- Carries a safety laser scanner of 1.2 kg at a corner of a mobile robot's chassis.
- Datum: middle of the scanner's window; x toward its back, z up.
- Scanner: flat back at x = 54, with M5 threads at y = ±18, z = 45 and 100. Its 5 mm lead leaves the back at y = -40, z = 70.
- Chassis plate: top at z = -40, with M4 threads at x = 73 and 89, y = ±20.
- In the way: a screw head 13 mm across and 8 mm high, standing on the plate at x = 53, y = 3.5.
- Shocks of 3 g in any direction; the scanner's centre of mass is about 92 mm above the plate.
- Yearly need: 100.

Back and plate are two flat faces at right angles, so one bent sheet joins them: an upright 56 wide and 152 tall, and a foot that runs 44 back over the M4 threads. The width leaves the lead free at y = -40.

The screw head stands right under the upright. I cut a slot 17 wide through the foot and 20 up the upright, which clears the head by 2 on each side. It splits the foot in two, 23 and 16 wide, and both halves bend in one stroke.

Those two strips are the weakest section. At 3 g the scanner pushes with 35 N, 92 above the plate: 3.2 N m on 39 x 3 mm, or 55 MPa. That is small for S355, so 3 mm sheet needs no gusset. Holes of 5.5 and 4.5 leave some room to align the scanner.

CAD program (CadQuery, mm):

```python
"""Scanner bracket."""

import cadquery as cq

CLEAR = {2: 2.4, 3: 3.4, 4: 4.5, 5: 5.5, 6: 6.6, 8: 9, 10: 11}
SCANNER_Z = 200
PLATE_Z, PLATE_T = 155, 5  # chassis plate
PLATE_TOP = PLATE_Z + PLATE_T
STEEL_T = 3  # sheet thickness


def bent_section(plane, corner, ends, t, radius):
    """The section of a sheet bent once, with its outer faces meeting at the corner; radius is the inner one."""
    (x, z), (end_x, end_z) = corner, ends
    bend = radius + t
    return (
        cq.Workplane(plane)
        .moveTo(x, end_z)
        .lineTo(x, z + bend)
        .tangentArcPoint((x + bend, z), relative=False)
        .lineTo(end_x, z)
        .lineTo(end_x, z + t)
        .lineTo(x + bend, z + t)
        .tangentArcPoint((x + t, z + bend), relative=False)
        .lineTo(x + t, end_z)
        .close()
    )


SCANNER_BACK, SCANNER_FOOT, SCANNER_SCREWS = 54, 44, [(y, z) for y in (-18, 18) for z in (45, 100)]
SCANNER_FEET = [(SCANNER_BACK + x, y) for x in (19, 35) for y in (-20, 20)]

x, z = SCANNER_BACK, PLATE_TOP - SCANNER_Z
bracket = bent_section("XZ", (x, z), (x + SCANNER_FOOT, 112), STEEL_T, STEEL_T).extrude(28, both=True)

# it steps over the screw head on the chassis plate
step = cq.Workplane("XY", origin=(x, -5, z)).box(SCANNER_FOOT, 17, 20, centered=False)
screw_holes = cq.Workplane("YZ", origin=(x, 0, 0)).pushPoints(SCANNER_SCREWS).circle(CLEAR[5] / 2).extrude(STEEL_T)
foot_holes = cq.Workplane("XY", origin=(0, 0, z)).pushPoints(SCANNER_FEET).circle(CLEAR[4] / 2).extrude(STEEL_T)

result = bracket.cut(step).cut(screw_holes).cut(foot_holes)
```
